Each folding propeller blade on a spraying drone swings on one of these, and at full speed pulls sideways on it with about 2.3 kN. Below is a hub 5 mm thick and above a plate 3 mm thick, both with 6 mm holes, and 14.8 mm of space between them. The blade's brass bush has an 8 mm bore and is 10.4 mm long, with its middle 7.1 mm above the hub. The pin must stay in place without any fixing of its own, let the blade turn easily after months of pesticide mist, and drop out once the plate is unscrewed; 1,600 a year.

Shoulders keep the pin captive. Its body is 14.7 mm long, 0.1 mm less than the space, and has a thinner spigot at each end, so it can't leave while the plate is on and isn't pinched by it.

The body is 7.95 mm across for an easy fit in the bush. With the pull spread along the bush, it bends with about 7.6 N m, or 154 MPa. At the lower shoulder the 5.95 mm spigot sees about 1,130 N × 2.25 mm, or 123 MPa. Both lie below the yield of stainless 303, near 240 MPa, which also turns well and doesn't rust into the brass.

The lower spigot is 4.5 mm long and stops short of the hub's underside, so it can't touch the motor. The upper one is 3 mm, flush with the plate.

The pin is turned from bar, one spigot in each chucking, with small chamfers to start it in its holes, then tumbled and passivated.

The model, in FreeCAD:

```python
"""Pivot pin."""

import FreeCAD as App
import Part
from FreeCAD import Vector

PIVOT_D, PIVOT_PLAY, SPIGOT_D, SPIGOT_L, PIVOT_FLOAT = 8, 0.05, 6, 4.5, 0.1
HUB_T = 5
HUB_PLATE_T = 3
ROOT_T = 11
WASHER_T = 1.6
WAVE_GAP = 0.6
BLADE_Z = HUB_T + WASHER_T + ROOT_T / 2
HUB_PLATE_Z = BLADE_Z + ROOT_T / 2 + WASHER_T + WAVE_GAP

PIVOT_L = HUB_PLATE_Z - HUB_T - PIVOT_FLOAT

body, spigot, top = (PIVOT_D - PIVOT_PLAY) / 2, (SPIGOT_D - PIVOT_PLAY) / 2, PIVOT_L + HUB_PLATE_T

# The spigots are one rod through the body, chamfered at both ends
rod = Part.makeCylinder(spigot, SPIGOT_L + top, Vector(0, 0, -SPIGOT_L))
rod = rod.makeChamfer(0.4, [e for e in rod.Edges if isinstance(e.Curve, Part.Circle)])

# The body is chamfered at its top only
barrel = Part.makeCylinder(body, PIVOT_L)
barrel = barrel.makeChamfer(0.3, [e for e in barrel.Edges if e.CenterOfMass.z > PIVOT_L - 0.01])

pin = barrel.fuse(rod).removeSplitter()

result = pin
Part.show(result)
```
